Over the middle of a three-armed gripper body, this cover keeps chips out of a small linkage and stops its loose links from lifting off their pins; it carries no other load. It lies in a seat 3 mm below the body's top, which it may not overtop, on arms 60 mm wide at 120° with 16 mm radii between them. Along each arm from the centre, the seat ends in a wall at 34.8 mm, the sliding jaw's tail draws back to 34 mm, 0.2 mm below the cover, and an M5 countersunk screw with a 9.3 mm head stands at 28.7 mm, 20.2 mm to the arm's clockwise side, seen from above. The room is at 5 to 60 °C with greased parts below, and 300 are needed a year.

With next to no load, a plastic sheet is enough. Acetal stands grease and slides well should a link touch it. It is milled, countersunk and cut out of 3 mm sheet in one clamping, so it needs no mould. Such sheet can be some tenths too thick, so its top is first skimmed to 3 mm, +0/-0.1 mm, to keep it from standing above the body.

The outline follows the body: three arms 55 mm wide with 18.5 mm radii between them, 2.5 mm inside the flanks of the body's arms. Each arm ends 34.5 mm from the centre. That leaves 0.3 mm to the wall of the seat and still covers the jaw's tail by 0.5 mm when it is drawn right back.

The three screw holes are 5.5 mm wide, with 90° countersinks of 10.4 mm. A standard M5 head, 9.3 mm across its blunt rim, may be 2.7 mm high and needs 5 + 2 x 2.7 = 10.4 mm to lie flush; in a countersink of 9.8 mm it could stand 0.3 mm above the cover and the body. About 0.6 mm of plastic is left between a countersink and the arm's end.

CAD program (build123d, mm):

```python
"""Cover."""

from build123d import *

ARMS = (180, 60, 300)
ARM_W = 60
CROTCH_R = 16
COVER_T = 3
COVER_U = 34.5
COVER_W = 55
SCREW_U, SCREW_V = 28.7, -20.2
SCREW_D = 5
SCREW_HEAD_H = 2.7  # the highest a standard head may be, so that each lies flush
SCREW_HOLE, SCREW_SINK = 5.5, SCREW_D + 2 * SCREW_HEAD_H


def on_arm(angle, u, v=0, z=0):
    """A point given along and across the arm at that angle."""
    return Vector(u, v, z).rotate(Axis.Z, angle)


def star(width, end, crotch_r, corner_u=0, corner_v=0):
    """Three arms with a radius between them."""
    with BuildSketch() as plan:
        with PolarLocations(0, 3, ARMS[0]):
            if corner_v:
                side = [(0, width / 2), (end - corner_u, width / 2), (end, width / 2 - corner_v)]
                Polygon(*[(u, -v) for u, v in side], *side[::-1], align=None)
            else:
                Rectangle(end, width, align=(Align.MIN, Align.CENTER))
        fillet(plan.vertices().sort_by_distance((0, 0, 0))[:3], crotch_r)
    return plan.sketch


def cover_plan():
    return star(COVER_W, COVER_U, CROTCH_R + (ARM_W - COVER_W) / 2)


plan = cover_plan()
with BuildPart() as cover:
    extrude(plan, COVER_T)
    with Locations(*[on_arm(angle, SCREW_U, SCREW_V, COVER_T) for angle in ARMS]):
        CounterSinkHole(SCREW_HOLE / 2, SCREW_SINK / 2, COVER_T, 90)

result = cover.part
```
